Two small screw-driven slides in a pipetting machine, one for a probe and one for a syringe, each hang their motor on a part like this at the end of a flat base plate. The motor is 28 mm square with a 22 mm pilot and M2.5 threads, 4 mm deep, on a 23 mm square; its axis runs 18 mm in front of the plate, and the screw pushes or pulls with up to 45 N. The plate has two clearance holes for M3, 4.5 mm either side of the axis, and on the probe's slide the part also holds the end of a 5 mm (m6) rod, 40 mm in front of the plate and 3 mm to the left of the motor's axis, which carries a 0.1 kg camera. The yearly need is 400.

The same piece serves both slides; on the syringe's the rod hole simply stays empty. That doubles the batch for one milling jig. It is a block of aluminium 6061-T6, 32 × 46 × 8 mm, anodised.

The load tries to tip the block off its plate: 45 N × 18 mm = 810 N mm. The screws lie 4 mm from the block's edge, so they share 810/4 = 200 N, about 100 N for each M3. Their threads are 5 mm deep. Deeper ones would break into the 22.2 mm pilot bore, since the drilled core already ends about 0.9 mm short of it.

The motor sits on top, and its screws come from below in counterbores 3 mm deep. That leaves 5 mm under the heads, so M2.5 × 8 screws reach 3 mm into the motor. The rod's hole is 4.98 mm, a press fit made while the block is loose.

The part in OpenSCAD (millimetres):

```openscad
// Lift mount: the plate's face is at y = 0, the motor's axis at x = -22, and the motor sits on z = 8.

$fn = 96;

eps = 0.01;
pitch = 0.5;  // M3
clear = 2.9;  // M2.5
tight = 0.02;
motor_pilot = 22;
lift_out = 18;
screw_x = -22;
mount_w = 32;
mount_h = 8;
mount_d = 46;
small_square = 23;
stay_spot = [-25, -40];
stay_d = 5;
lift_screws = [-26.5, -17.5];
motor = [screw_x, -lift_out];

// The corners of a square hole pattern.
module pattern(size, middle = [0, 0]) {
    for (i = [-1, 1], j = [-1, 1])
        translate([middle[0] + i * size / 2, middle[1] + j * size / 2])
            children();
}

// Blind threads along +z, with the core hole drilled three pitches deeper.
module tapped(thread, depth) {
    translate([0, 0, -eps]) {
        cylinder(d = thread, h = depth + eps);
        cylinder(d = thread - pitch, h = depth + 3 * pitch + eps);
    }
}

module outline() {
    difference() {
        translate([screw_x - mount_w / 2, -mount_d])
            offset(r = 2) offset(delta = -2)
                square([mount_w, mount_d]);
        translate(motor) circle(d = motor_pilot + 0.2);
        pattern(small_square, motor) circle(d = clear);
        translate(stay_spot) circle(d = stay_d - tight);
    }
}

module lift_mount() {
    difference() {
        linear_extrude(height = mount_h) outline();
        pattern(small_square, motor)
            translate([0, 0, -eps]) cylinder(d = 5, h = 3 + eps);
        for (x = lift_screws)
            translate([x, 0, mount_h / 2])
                rotate([90, 0, 0]) tapped(3, 5);
    }
}

lift_mount();
```
